- Gives a steam trap's setting stem its thread and its inner stop.
- Heights run up from the bush's lower end.
- Bonnet: cast iron, tapped M16 × 1 from height 4 upward, 10.5 mm deep. Below the thread is a recess 26 mm across and 4 mm deep, entered by a socket.
- Stem: brass, M11 × 0.75. Its collar, 14 mm across, lands on the bush's upper end at 12.5.
- A disc stack comes within 0.5 mm of the lower end.
- A hand's 5 N m on the stem presses the collar down with 3.7 kN. The bush must not turn with it.
- Turned now and then for years, in steam and condensate at 184 °C.
- Yearly need: 5,000.

A fine thread cut straight into cast iron would rust and seize, so the stem gets a bush of stainless 303. Brass runs on it without rust. It is turned from 18 mm hexagon bar. Both threads, the shoulder and the stop face are cut in one chucking, so the stem stands square and the collar lands flat.

The head is 4 mm high, as deep as the recess, so it does not reach toward the discs. I tighten the bush to 30 N m, six times what the hand gives. That pulls with about 30 / (0.16 × 0.016) = 11.7 kN, or 167 MPa at the thread relief, where 1.75 mm of wall is left.

The inner thread runs the full 12.5 mm. Its mouths are chamfered only 0.2 mm, to keep the stop face wide: the collar bears between 11.4 and 14 mm, at 71 MPa.

The part in CadQuery (millimetres):

```python
"""Stem bush."""

from math import cos, radians, tan
import cadquery as cq

STEM_M = 11
BUSH_M, BUSH_PITCH = 16, 1
BUSH_AF, BUSH_HEAD, BUSH_L, BUSH_RELIEF, BUSH_EDGE = 18, 4, 12.5, 1.5, 0.2


def turned(*outline):
    """A solid of revolution about z from (diameter, z) points, closed to the axis at both ends."""
    points = [(0, outline[0][1]), *((d / 2, z) for d, z in outline), (0, outline[-1][1])]
    return cq.Workplane("XZ").polyline(points).close().revolve(360, (0, 0, 0), (0, 1, 0))


def hexagon(flats, height, top_angle=30):
    """A hexagon standing on z = 0, its corners chamfered at both ends."""
    face, corner, drop = hex_chamfer(flats)
    top_drop = hex_chamfer(flats, top_angle)[2]
    return (
        cq.Workplane("XY")
        .polygon(6, flats / cos(radians(30)))
        .extrude(height)
        .intersect(turned((face, 0), (corner, drop), (corner, height - top_drop), (face, height)))
    )


def hex_chamfer(flats, angle=30):
    """The chamfer of a hexagon: its diameter at the face, one just past the corners, and the drop between them."""
    face, corner = flats - 0.4, flats / cos(radians(30)) + 0.4
    return face, corner, (corner - face) / 2 * tan(radians(angle))


def root(major, pitch):
    """Diameter of a thread's relief and of its start chamfer."""
    return major - 1.5 * pitch


def shank(major, pitch, shoulder, end, relief):
    """Outline of an outside thread: relief groove at the shoulder, chamfer at the end."""
    way, low = (1 if end > shoulder else -1), root(major, pitch)
    start = shoulder + way * relief
    return [(low, shoulder), (low, start), (major, start), (major, end - way * (major - low) / 2), (low, end)]


mouth = STEM_M + 2 * BUSH_EDGE
bush = (
    hexagon(BUSH_AF, BUSH_HEAD, top_angle=0)
    .union(turned(*shank(BUSH_M, BUSH_PITCH, BUSH_HEAD, BUSH_L, BUSH_RELIEF)))
    .cut(turned((mouth, 0), (STEM_M, BUSH_EDGE), (STEM_M, BUSH_L - BUSH_EDGE), (mouth, BUSH_L)))
)

result = bush
```
